Background: a control box hangs beside the handle of a lifting tool, between two level stainless tubes, and needs something to hang on at each tube.

- Tube: 22 mm outside, 304 stainless, uncoated
- The box's flat back stands 25 mm from the tube's nearest surface, parallel to the tube
- The box has a hole for an M6 × 8 button-head screw through 1.5 mm sheet, 22.5 mm from the tube's centreline toward the middle of the box
- Two of these hold a box of about 2.5 kg, and must stand a 200 N knock from a hand or a part
- The operator's hands pass close by, so no sharp brackets or loose pieces
- Coolant mist and frequent wiping
- Yearly need: 240

A solid block does this with one saw cut, a rounding of its edges and one thread. Square bar of 25 mm fills the gap between tube and box exactly, so neither face needs milling. It is 304 like the tube, so the two can be welded and passivated together without paint.

The length is 45 mm. The M6 thread sits 12.5 mm from one end, in the middle of the bar's width. The other end then reaches 10 mm past the tube's centreline, which gives the weld the tube's flank on both sides.

The thread is 10 mm deep. The screw enters it by 6.5 mm, just over its own diameter, and does not bottom. It is tapped after welding, so that heat and spatter don't spoil it. A folded bracket would save little weight and leave edges near the operator's hands.

A plain sawn block would miss that need itself: all its edges and corners would be sharp. Its outside edges are therefore rounded to 1 mm after sawing, before it is welded on.

CAD program (OpenSCAD, mm):

```openscad
// Box lug.
//
// The origin is on the thread's axis, half way between tube and box. z points to the box, whose back is at z = 12.5.
// The tube runs along x and touches the bar at y = 22.5, z = -12.5.

$fn = 96;
eps = 0.01;

PITCH = [[3, 0.5], [4, 0.7], [5, 0.8], [6, 1], [8, 1.25], [10, 1.5], [12, 1.75], [16, 2], [20, 2.5], [24, 3]];
BOX_LUG = 25;
BOX_LUG_L = 45;
BOX_LUG_ROUND = 1; // radius of the outside edges, since hands pass close by

module drill(d, depth) {
    translate([0, 0, -depth])
        cylinder(d = d, h = depth + eps);
}

// A blind tapped hole, drilled spare pitches deeper than its thread.
module tap(d, depth, spare = 3) {
    pitch = lookup(d, PITCH);
    drill(d, depth);
    drill(d - pitch, depth + spare * pitch);
}

// A ball with points on its poles and equator, so that it reaches its full radius along each axis.
module ball(r) {
    rotate_extrude()
        intersection() {
            circle(r);
            translate([0, -r])
                square([r, 2 * r]);
        }
}

// A centred box with all its edges rounded.
module rounded_box(size, r) {
    hull()
        for (x = [-1, 1], y = [-1, 1], z = [-1, 1])
            translate([x * (size[0] / 2 - r), y * (size[1] / 2 - r), z * (size[2] / 2 - r)])
                ball(r);
}

difference() {
    translate([0, (BOX_LUG_L - BOX_LUG) / 2, 0])
        rounded_box([BOX_LUG, BOX_LUG_L, BOX_LUG], BOX_LUG_ROUND);
    translate([0, 0, BOX_LUG / 2])
        tap(6, 10);
}
```
